- Guides 70 mm film out of its cassette, so that it leaves on the same line as the roll shrinks.
- It turns between two 12 mm plates whose outer faces are 132 mm apart.
- Each plate holds a flanged bearing, 8 x 16 x 5 mm. The bearing's flange stands 1.1 mm outside the plate; its inner ring is 10.4 mm across where it faces inward.
- The film's line runs 10 mm from the roller's axis, midway between the plates.
- Film pull is about 10 N, at up to 105 mm/s.
- Scratches would show in the picture.
- Two a year.

The film's line fixes the radius at 10 mm, so 20 mm 6061-T6 bar is turned at each end and its drawn surface carries the film. The face is 74 mm long, 2 mm past the film on each side, with 0.4 mm chamfers so that a wandering edge meets no burr.

Outside the face the bar steps down to 10 mm. That gives the bearing's inner ring a 1 mm shoulder, yet stays inside its 10.4 mm diameter and cannot touch the fixed outer ring. The 8 mm journals are 5 mm long, the full width of a bearing, and end flush with its flange, which makes 134.2 mm overall. Film pull is far too small to bend any of these sections noticeably.

The part in build123d (millimetres):

```python
"""Star exit roller."""

from build123d import *

def outline(points, radius=0, cove=0):
    """Radius rounds all corners; cove only the hollow ones, where a cutter leaves its own."""
    points = [Vector(p) for p in points]
    turns = [(b - a).cross(c - b).Z for a, b, c in zip(points[-1:] + points, points, points[1:] + points[:1])]
    hollow = [p for p, turn in zip(points, turns) if turn * sum(a.cross(b).Z for a, b in zip(points[-1:] + points, points)) < 0]
    with BuildSketch() as sketch:
        with BuildLine():
            Polyline(*points, close=True)
        make_face()
        if radius or cove:
            fillet([v for v in sketch.vertices() if radius or Vector(v) in hollow], radius or cove)
    face = sketch.sketch.face()
    return face if face.normal_at().Z > 0 else -face


def turned(*profile):
    """Revolves (diameter, z) corners about z; a third number chamfers that corner."""
    corners = [Vector(p[0] / 2, p[1]) for p in profile]
    points = []
    for k, corner in enumerate(corners):
        size = profile[k][2] if len(profile[k]) > 2 else 0
        near = (corners[k - 1], corners[(k + 1) % len(corners)])
        points += [corner + (other - corner).normalized() * size for other in near] if size else [corner]
    revolve(Plane.XZ * outline(points), Axis.Z)


SHAFT = 8
FLAT = 3
BEARING_IN = 3.9
BEARING_LIP = 1.1
ROLLER_D = 20
NECK_D = 10
SPINDLE_D = 14
TERRAIN_FILM = 241.3
STAR_FILM = 70


def flat(low, high, at=FLAT):
    with Locations((at, 0, low)):
        Box(SPINDLE_D, 2 * SPINDLE_D, high - low, align=(Align.MIN, Align.CENTER, Align.MIN), mode=Mode.SUBTRACT)


SUPPLY_ROLL_R = 170
STAR_ROLL_R = 140
STAR_ROLLER_FACE = 74
END_T = 12
CASSETTE_GAP = 17
FILMS = {  # core length, radius of the full roll, film width
    "Terrain": (246, SUPPLY_ROLL_R, TERRAIN_FILM),
    "Star": (74, STAR_ROLL_R, STAR_FILM),
}
span = FILMS["Star"][0] + 2 * (CASSETTE_GAP + END_T)
face = STAR_ROLLER_FACE
d = ROLLER_D
stub = 0

shoulder, end = span / 2 - BEARING_IN, span / 2 + BEARING_LIP
side = lambda way, more: [(d, way * face / 2, 0.4), (NECK_D, way * face / 2), (NECK_D, way * shoulder), (SHAFT, way * shoulder), (SHAFT, way * (end + more), 0.4), (0, way * (end + more))]
with BuildPart() as body:
    turned(*side(-1, 0)[::-1], *side(1, stub))
    if stub:
        flat(end + 0.4, end + stub)

result = body.part
```
